A delivery robot's load deck is split: the rear part lifts off for service, while this front part stays, under the foot of a mast. 300 a year.

Datum: the split line and the centre line; distances are ahead of the split.
- Two rails, 100 mm either side, carry it. They have M6 threads at 60, 154 and 181 mm, and bolt heads up to 11.4 mm wide and 3.3 mm high at 30 mm.
- The mast's foot is screwed through this part into the threads at 154 and 181. A push on the mast puts about 50 N m into it. Cables come down through the foot at 166 mm, in a bundle up to 80 x 18 mm.
- Side brackets: M5 threads 223 mm out, at 85 mm.
- A painted rim surrounds it: inner faces 234 mm out, bowed front at 203 mm on the centre line. The bow's inner radius is 1495 mm; it runs out into straights that fall back at 7 degrees, then into corners of 30 mm radius. The rim's top is 4 mm above the rails.
- Totes, 100 kg in all, slide over the surface; nothing may stand proud.

Sliding totes rule out raised heads, and that sets the thickness. A countersunk M6 head needs a cone 3.4 mm deep, which would break through 3 mm sheet. In 5 mm it leaves 1.6 mm of straight hole. The bolt heads on the rails, 3.3 mm high, sink into 14 mm holes in the same thickness.

The plate is 5052, laser-cut, then drilled and countersunk, and powder-coated against scuffing. It is 466 mm wide and follows the rim all round with a gap of 1 mm, so paint doesn't bind.

Two M6 screws at 60 mm and two M5 screws at the side brackets hold it before the mast is there. The mast's four screws pass through plain 6.6 mm holes into the rails. The plate is only squeezed between foot and rail: the screws take the pull of the 50 N m, and its push goes through the plate as pressure. A 90 x 24 mm slot lets the cables through, with room for a rubber edge.

CAD program (OpenSCAD, mm):

```openscad
// Front deck. The split lies at y = -165, ahead is -y, the centre line is x = 0 and the top face is z = 0.

$fn = 96;
eps = 0.01;

SIDES = [1, -1];
CLEAR_5 = 5.5;  // ISO 273, medium
CLEAR_6 = 6.6;
SKIN = 1.2;
HALF_WIDTH = 240;
RIM_Z = 404;
RIM = 6;
NOSE_Y = -374;
NOSE_LEAN = 4.5;
NOSE_CORNER = 35;
BOW_R = 1500;
BOW_ANGLE = 7;
INSIDE_X = HALF_WIDTH - SKIN;
BRACKET_HOLE = 16;
UPPER_BRACKET_Y = -250;
DECK_T = 5;
DECK_Z = 408;
DECK_GAP = 1;
DECK_SEAM_Y = -165;  // behind the seam the deck lifts off as a service hatch
DECK_SCREW_Y = -225;
SEAM_R = 2;
RAIL_X = 100;
FRONT_PORTAL_Y = -195;
MAST_FRONT = -355;
MAST_BACK = -308;
MAST_Y = (MAST_FRONT + MAST_BACK) / 2;
FLANGE_SCREWS_Y = [-346, -319];
MAST_WAY = [90, 24];

function arc(centre, r, from, to, steps) =
    [for (i = [0 : steps])
        let (a = from + (to - from) * i / steps)
        centre + r * [cos(a), sin(a)]];

// The bowed front with its rounded corners, in its leaning plane.
module bow(inset) {
    bow_r = BOW_R + SKIN - inset;
    corner_r = NOSE_CORNER + SKIN - inset;
    apex = BOW_R + SKIN - bow_r / cos(BOW_ANGLE);
    x = HALF_WIDTH - inset - corner_r;
    y = apex + x * tan(BOW_ANGLE) + corner_r / cos(BOW_ANGLE);
    polygon(concat(
        arc([-x, y], corner_r, 180, 270 - BOW_ANGLE, 32),
        arc([0, BOW_R + SKIN], bow_r, 270 - BOW_ANGLE, 270 + BOW_ANGLE, 64),
        arc([x, y], corner_r, 270 + BOW_ANGLE, 360, 32)
    ));
}

// The deck's outline at height z, from the bowed front to the seam.
module outline(inset, z) {
    hull() {
        translate([0, NOSE_Y + (RIM_Z - z) * tan(NOSE_LEAN)])
            scale([1, 1 / cos(NOSE_LEAN)])
                bow(inset);
        for (s = SIDES)
            translate([s * (HALF_WIDTH - inset - SEAM_R), DECK_SEAM_Y - DECK_GAP / 2 - SEAM_R])
                circle(SEAM_R);
    }
}

module slot(size) {
    hull()
        for (s = SIDES)
            translate([s * (size[0] - size[1]) / 2, 0])
                circle(d = size[1]);
}

module hole(d) {
    translate([0, 0, -DECK_T - eps])
        cylinder(h = DECK_T + 2 * eps, d = d);
}

module countersunk_hole(d, head_r) {
    hole(d);
    translate([0, 0, -head_r])
        cylinder(h = head_r + eps, r1 = 0, r2 = head_r + eps);
}

difference() {
    translate([0, 0, -DECK_T])
        linear_extrude(DECK_T)
            difference() {
                outline(RIM + DECK_GAP, DECK_Z - DECK_T);
                translate([0, MAST_Y])
                    slot(MAST_WAY);
                for (s = SIDES)
                    translate([s * RAIL_X, FRONT_PORTAL_Y])
                        circle(7);  // room for the heads
            }
    for (s = SIDES) {
        for (y = FLANGE_SCREWS_Y)
            translate([s * RAIL_X, y, 0])
                hole(CLEAR_6);
        translate([s * RAIL_X, DECK_SCREW_Y, 0])
            countersunk_hole(CLEAR_6, 6.72);  // ISO 10642
        translate([s * (INSIDE_X - BRACKET_HOLE), UPPER_BRACKET_Y, 0])
            countersunk_hole(CLEAR_5, 5.6);  // ISO 10642
    }
}
```
